A sewer crawler needs tyres for its four outer wheels, 800 a year, that grip wet and greasy pipe walls. Measured outward from the rim's inner face, the rim has an 82 mm flange up to 3 mm, then a 75 mm barrel, and an 82 mm hub disc from 40 to 45 mm closes the outer end; the axle is 57.5 mm above a flat floor. The tyre must stay between the rim's inner face and the hub's outer face. One wheel may carry 181 N and drive with 11 N m, and in the smallest pipe, 300 mm across, only the tyre's outer shoulder touches the wall.

Sewage brings fats and oils, so the rubber is NBR, press-moulded as a solid ring that cannot puncture. It fills the barrel between flange and hub disc, which hold it sideways, and is glued to the barrel against the drive torque. Its edges reach over both discs with a bore of 82.4.

The diameter follows from the axle's height: 115 over the lugs. The lugs are 4 high and 5.8 wide, with gaps of about 4 mm at the crown for grit and sludge. They stand in two rows of 36, split 20 mm from the rim's face and offset by half a pitch, so one row bears while the other has a gap.

From 34 mm outward the crown falls away to 107 and then 95 mm in diameter, and the lugs run on over it. In a 300 mm pipe the tyre stands on that shoulder, so the grip has to be there.

CAD program (CadQuery, mm):

```python
"""Wide tyre."""

import cadquery as cq

TYRE_D, TREAD_D, LUGS, LUG_W = 115, 107, 36, 5.8
HUB_D = 82
HUB_T = 5
BARREL_D = 75
WIDE_RIM = 40
TREAD_SPLIT = 20


def revolved(section):
    """The half section, given as (diameter, z) points, turned about Z."""
    points = [(d / 2, z) for d, z in section]
    return cq.Workplane("XZ").polyline(points).close().revolve(360, (0, 0, 0), (0, 1, 0))


def tyre(wide, crown, rows):
    """A solid tyre whose lugs run over the shoulder; rows are (from, to, turn)."""
    wall, bead = wide + HUB_T - 1, HUB_D + 0.4
    inside = [(bead, wall), (bead, wide), (BARREL_D, wide), (BARREL_D, 3), (bead, 3), (bead, 0.5)]
    lugs = revolved([(TYRE_D - 2 * crown[0], 0.5), (TYRE_D, crown[0]), (TYRE_D, crown[1]), (TYRE_D - 8, crown[1] + 6), (95, wall), *inside])
    bars = cq.Workplane("XY")
    for low, high, turn in rows:
        row = (
            cq.Workplane("XY", origin=(0, 0, low))
            .polarArray(TYRE_D / 2 - 7, turn, 360, LUGS)
            .rect(16, LUG_W)
            .extrude(high - low)
        )
        bars = bars.add(row)
    bars = bars.combine()
    tread = revolved([(TREAD_D - 2 * crown[0], 0.5), (TREAD_D, crown[0]), (TREAD_D, crown[1]), (TREAD_D - 6, crown[1] + 5), (87, wall), *inside])
    return bars.intersect(lugs).union(tread)


result = tyre(WIDE_RIM, (5, 34), [(0, TREAD_SPLIT, 180 / LUGS), (TREAD_SPLIT, 50, 0)])
```
